This part joins carrier plate and deck on the side of a robot carriage that has no drive, and when the robot leans that way it takes 17 kN and 2.9 kN m of sideways bending, about two thirds of it at one end. Heights count from the underside of the carrier's 35 mm stiffening bar: the carrier's edge, 690 mm long, lies from 35 to 65 mm up, and the deck bears at 265 mm with nine M12 screws, at 0, 70, 170, 250 and 330 mm to each side of the middle, that reach 25 mm in, and four 40 mm ribs back it, 175 and 325 mm from the middle. The distance between the rails varies a little from track to track, so the deck must be free to settle sideways here before it is tightened; 60 are made a year, for a dusty cell.

Nothing has to pass through this side, so one plate runs the carrier's full 690 mm. It is cut by laser from 25 mm S355, with a hand hole of 80 × 70 mm near each end.

The weakest section is at the holes. One half of the wall has 265 mm of steel there, a modulus of 27,600 mm³. With two thirds of 2.9 kN m it sees about 70 MPa, before any help from ribs.

The thickness leaves 6.5 mm beside the M12 threads in the top edge, which are 28 mm deep.

After welding and stress relief, the top is milled to 265 mm and then tapped. That puts the deck's bearing face right, whatever the welds have pulled. There are no dowel holes: the screws' clearance in the deck takes up the rails' spacing, and friction under these nine screws and four more in the ribs holds it.

CAD program (CadQuery, mm):

```python
"""Side wall."""

import cadquery as cq

SIDES = (-1, 1)
PITCH = {4: 0.7, 5: 0.8, 6: 1, 8: 1.25, 10: 1.5, 12: 1.75, 16: 2}
TAP_DRILL = {4: 3.3, 5: 4.2, 6: 5, 8: 6.8, 10: 8.5, 12: 10.2, 16: 14}
DRILL_POINT = 0.3  # height of a 118 degree point, in diameters
LENGTH = 5000
END_PLATE_T = 15
INNER_L = LENGTH - 2 * END_PLATE_T
TRAVEL = 3820
BUFFER_L = 100
STOP_L = 110
STOP_PLATE_T = 20
BUFFER_Y = INNER_L / 2 - STOP_L - STOP_PLATE_T
CARRIER_L = 2 * (BUFFER_Y - BUFFER_L) - TRAVEL
WALL_T = 25
WALL_H = 265
LEG_L = 190
LEG_Y = (CARRIER_L - LEG_L) / 2
HAND_HOLE_L, HAND_HOLE_H, HAND_HOLE_R, HAND_HOLE_Z = 80, 70, 15, 129  # over the wall's lower edge
LEG_SCREW_YS = (-80, 0, 80)
WALL_THREAD = 28
END_SCREW_YS = [s * LEG_Y + y for s in SIDES for y in LEG_SCREW_YS]
WALL_SCREW_YS = END_SCREW_YS + [-70, 0, 70]


def drill_depth(size, thread):
    return thread + 3 * PITCH[size]


def tapped_hole(size, thread):
    """The space of a tapped hole with the drill's point, down from the origin."""
    d = TAP_DRILL[size]
    depth = drill_depth(size, thread)
    return (
        cq.Workplane("XZ")
        .polyline([
            (0, 0),
            (size / 2, 0),
            (size / 2, -thread),
            (d / 2, -thread),
            (d / 2, -depth),
            (0, -depth - DRILL_POINT * d),
        ])
        .close()
        .revolve(360, (0, 0, 0), (0, 1, 0))
        .val()
    )


def wall_top(screw_ys):
    hole = tapped_hole(12, WALL_THREAD)
    return (
        cq.Workplane("XY", origin=(0, 0, WALL_H))
        .pushPoints([(0, y) for y in screw_ys])
        .eachpoint(lambda loc: hole.moved(loc), True)
    )


hand_holes = (
    cq.Workplane("YZ")
    .pushPoints([(y, HAND_HOLE_Z) for y in (-LEG_Y, LEG_Y)])
    .box(HAND_HOLE_L, HAND_HOLE_H, 2 * WALL_T)
    .edges("|X")
    .fillet(HAND_HOLE_R)
)

wall = cq.Workplane("XY").box(WALL_T, CARRIER_L, WALL_H, centered=(True, True, False)).cut(hand_holes)
for hole in wall_top(WALL_SCREW_YS).vals():
    wall = wall.cut(cq.Workplane(obj=hole))

result = wall
```
